Somebody will lean on the lifting arm of this gauge. The part described here sits on the end of the arm's hinge shaft and stops it, both down and 40° up, against one fixed pin. Datum: hinge axis, with the arm down; x outward from the bearing block's face.

- Pin: hardened, 10 in diameter, parallel to the axis, 20 above and 7.3 behind it, standing out to x 18.
- Shaft end: collar 25.9 in diameter, from x 1 to x 6, its outer end chamfered 0.8, with an M5 thread in its centre and M4 threads 9.5 above and below.
- Load: 6 kN on the pin at either stop.
- It must not rub on the block.
- 60 a year.

One flat top can serve both stops. The pin's underside is 15 mm above the axis, so the block is 30 high, centred on it. With the arm down the pin touches 7.3 mm behind the middle, and at 40° 7.3 mm in front.

That short lever makes the force high, so it is milled from 42CrMo4, hardened and nickelled, 10 mm thick.

The 6 kN shouldn't hang on screws. A recess 26 wide and 4.5 deep fits over the collar and takes it directly. What remains is 6 kN x 7.3 mm = 44 N m of twist, or 2.3 kN on each M4 screw across 19 mm. Their holes are 4.2 to keep the slip small, and the screws should be class 12.9. An M5 in the middle adds clamping.

With the recess seated on the collar, the inner face stands 1.5 mm off the block. The recess has a 0.5 mm corner radius against cracks in hardening.

The part in CadQuery (millimetres):

```python
"""Stop dog. Its top meets the stop pin with the arm down, and again with the arm up. Both are hardened: 150 N on the grip put 6 kN on them.

Here x = 0 is the dog's inner face, 1.5 out from the bearing block's face; y points to the rear and z up, from the hinge axis."""

import cadquery as cq

EDGE = 1
ROOT_R = 0.5  # inside corners of hardened pieces
BUSH_FLANGE_T = 1
DOG_T, DOG_H, DOG_Y, DOG_GAP, DOG_SCREW_Z = 10, 30, (-22, 16), 1.5, 9.5
COLLAR_D = 26
COLLAR_T = 5
DOG_HOLE = 4.2
DOG_SEAT = BUSH_FLANGE_T + COLLAR_T - DOG_GAP
CLEAR = {3: 3.4, 4: 4.5, 5: 5.5, 6: 6.6, 8: 9}


dog = (
    cq.Workplane("YZ")
    .moveTo(sum(DOG_Y) / 2, 0)
    .rect(DOG_Y[1] - DOG_Y[0], DOG_H)
    .extrude(DOG_T)
    .edges("|X")
    .chamfer(EDGE)
)

seat = (
    cq.Workplane("YZ")
    .circle(COLLAR_D / 2)
    .extrude(DOG_SEAT)
    .faces(">X")
    .edges()
    .fillet(ROOT_R)
)
bolt_hole = cq.Workplane("YZ").circle(CLEAR[5] / 2).extrude(DOG_T)
screw_holes = (
    cq.Workplane("YZ")
    .pushPoints([(0, -DOG_SCREW_Z), (0, DOG_SCREW_Z)])
    .circle(DOG_HOLE / 2)
    .extrude(DOG_T)
)

result = dog.cut(seat).cut(bolt_hole).cut(screw_holes)
```
